People near a driverless scrubber should see from the side that it is switched on. A blue LED strip lies along each side of the lid's foot and needs a cover that spreads its light.

- The lid's foot is an oval, 464 mm long and 394 mm wide; the lid swings up past the cover.
- The strip is 8 mm wide and 2 mm high, on a flat sloping surface. It follows the oval from 142 mm ahead of its middle to 148 mm behind.
- The cover sits on top of the strip and gets wiped and splashed.
- It must glow from above and from its side.
- Left and right should be the same piece: 400 a year.

Light has to leave by the top and by the edge, so the cover is a solid bar of translucent blue acrylic and not a thin lens. See-through sheet would show each LED as a dot; translucent sheet scatters the light. Cut from 6 mm sheet, it shows a lit side 6 mm tall, and a laser leaves acrylic's edges clear without polishing.

The inner edge follows the lid's oval 1 mm outside it, so the lid swings past without rubbing. The bar is 8 mm wide like the strip below it, which gives the glue its full width and hides the strip from above.

Its section is a plain rectangle with no top or bottom, so the same piece turned over fits the other flank. One cutting path therefore serves both sides.

The part in build123d (millimetres):

```python
"""Light band, as it lies on the left (+x). The nose points to -y, and the middle of the lid's oval is at y = -63."""

from build123d import *

FAR = 1200
LID_Y = -63
LID_HALF_LENGTH = 232
LID_HALF_WIDTH = 197
BAND_WIDTH = 8
BAND_T = 6
BAND_FRONT = -205
BAND_REAR = 85
t = BAND_T

with BuildPart() as band:
    with BuildSketch():
        with Locations((0, LID_Y)):
            Ellipse(LID_HALF_WIDTH + 1 + BAND_WIDTH, LID_HALF_LENGTH + 1 + BAND_WIDTH)
            Ellipse(LID_HALF_WIDTH + 1, LID_HALF_LENGTH + 1, mode=Mode.SUBTRACT)
        with Locations((0, BAND_FRONT)):
            Rectangle(FAR, BAND_REAR - BAND_FRONT, align=Align.MIN, mode=Mode.INTERSECT)
    extrude(amount=t)

result = band.part
```
